This piece closes the mouth of an eight-sided glass box and carries the lid's hinge on its rear side.

Measure from the box's centre, at your top face. Eight upright panes end 1.45 mm below it, with inner faces 67.15 mm from the centre. They are 2 mm thick at the edge, +0.1 mm, and their outer faces lean out by about 1 in 10 further down. Nothing else stops them from spreading or tipping inward up here.

The hinge leaf lies flat on your rear face, 70 mm from the centre, over 53 mm of length and down to 3.5 mm. A T-shaped key on it, 0.9 mm thick, reaches inward 0.4 mm below the datum. Its neck is 21 mm wide and its bend ends 2.1 mm down. Its head, 24.8 mm wide, lies from 67.4 to 69.2 mm from the centre.

The open lid can put 0.7 N·m on the leaf, tilting it backward. Visible edging may be 5 mm at most, gold in colour. Yearly need: 20,000. Heat is allowed only before glazing.

Holding the panes both ways calls for a leg on each side of the glass, so the rim is a channel open downward. It is notched, bent and folded from 0.4 mm brass C260 strip.

It measures 3.4 mm over the legs, which leaves a 2.6 mm slot for the thickening glass and adhesive. The outer band is 4.2 mm high and covers 2.75 mm of glass; the inner leg covers 1.75 mm.

The mitre notches end 0.8 mm below the top, so 3.4 mm of band runs unbroken round each corner as a hoop. At the four front corners the inner leg has a 2.2 mm gap for the brake's punch.

A window 21.2 mm wide and 2.1 mm deep takes the key's neck. The wider head hooks 1.8 mm behind the band at each side and lies under the web, which helps the solder against the tilting moment. The ring's butt seam is in the middle of the rear, where key and lap strap it.

CAD program (CadQuery, mm):

```python
"""Top rim."""

from math import cos, radians, sin, tan
import cadquery as cq

SIDES = 8
CORNER = 360 / SIDES
MITRE = tan(radians(CORNER / 2))
APOTHEM = 70
BODY_H = 53
STRIP = 0.4
STRIP_R = 0.4  # inside radius of flanges and folds
BAND_H = 4.2  # outer face
CHANNEL_W = 3.4  # over the legs of the top rim
INNER_LEG = 3.2
MITRE_GAP = 0.15
RIM_NOTCH = STRIP + STRIP_R  # the mitre notches end with the rounded edge, so that the band runs closed round the corners
PUNCH_W = 2.2  # gap for the brake's punch in the top rim's inner leg, below the adhesive bed and behind the band
RIM_FOLDS = (2, 5, 3, 4)  # the corners that have it, counted from the left of the hinge: the front four, in the order of folding
SEAM_GAP = 0.1  # the ring closes in a butt seam, which the hinge leaf straps
LEAF = 0.9
LEAF_R = 0.8
KEY_W = 21  # at its neck
KEY_PLAY = 0.1
WINDOW_H = STRIP + LEAF + LEAF_R
BEDDING = 0.15  # clear adhesive between glass and brass
HEADROOM = LEAF + BEDDING  # between the walls and the top rim's web; adhesive fills it
TOP_LINE = [
    (APOTHEM, -BAND_H),
    (APOTHEM, 0),
    (APOTHEM - CHANNEL_W, 0),
    (APOTHEM - CHANNEL_W, -INNER_LEG),
    (APOTHEM - CHANNEL_W + STRIP, -INNER_LEG),
    (APOTHEM - CHANNEL_W + STRIP, -STRIP),
    (APOTHEM - STRIP, -STRIP),
    (APOTHEM - STRIP, -BAND_H),
]
FOLD_APOTHEM = APOTHEM - STRIP - STRIP_R


def octagon(apothem, z):
    radius = apothem / cos(radians(CORNER / 2))
    angles = [radians((k + 0.5) * CORNER) for k in range(SIDES)]
    return (
        cq.Workplane("XY", origin=(0, 0, z))
        .polyline([(radius * cos(a), radius * sin(a)) for a in angles])
        .close()
    )


def half_side(apothem):
    """Half the length of a flange between its mitres."""
    return min(apothem, FOLD_APOTHEM) * MITRE - MITRE_GAP / 2


def folded_ring(line, low, high, seam_x):
    """Eight mitred sides, joined at the corners by the band between low and high."""
    inner = min(y for y, z in line) - STRIP
    half = [(half_side(y), y) for y in (inner, FOLD_APOTHEM, APOTHEM + STRIP)]
    mitres = (
        cq.Workplane("XY")
        .polyline(half + [(-x, y) for x, y in reversed(half)])
        .close()
        .extrude(BODY_H, both=True)
    )
    side = (
        cq.Workplane("YZ")
        .polyline(line)
        .close()
        .extrude(APOTHEM, both=True)
        .edges("|X and >>Z[-2]")
        .fillet(STRIP_R)
        .edges("|X and >Z")
        .fillet(STRIP_R + STRIP)
        .intersect(mitres)
    )
    ring = (
        octagon(FOLD_APOTHEM, low)
        .offset2D(STRIP_R + STRIP)
        .extrude(high - low)
        .cut(octagon(FOLD_APOTHEM, low).offset2D(STRIP_R).extrude(high - low))
    )
    for k in range(SIDES):
        ring = ring.union(side.rotate((0, 0, 0), (0, 0, 1), k * CORNER))
    seam = cq.Workplane("XY", origin=(seam_x, APOTHEM, 0)).box(SEAM_GAP, APOTHEM, APOTHEM)
    return ring.cut(seam)


rim = folded_ring(TOP_LINE, -BAND_H, -RIM_NOTCH, 0)

window = cq.Workplane("XY", origin=(0, FOLD_APOTHEM, -WINDOW_H)).box(
    KEY_W + 2 * KEY_PLAY, CHANNEL_W, BAND_H, centered=(True, False, False)
)
rim = rim.cut(window)

leg_corner = (0, (APOTHEM - CHANNEL_W) / cos(radians(CORNER / 2)), -STRIP - HEADROOM - BAND_H)
punch = cq.Workplane("XY", origin=leg_corner).box(
    PUNCH_W, CHANNEL_W, BAND_H, centered=(True, True, False)
)
for k in RIM_FOLDS:
    rim = rim.cut(punch.rotate((0, 0, 0), (0, 0, 1), (k + 0.5) * CORNER))

result = rim
```
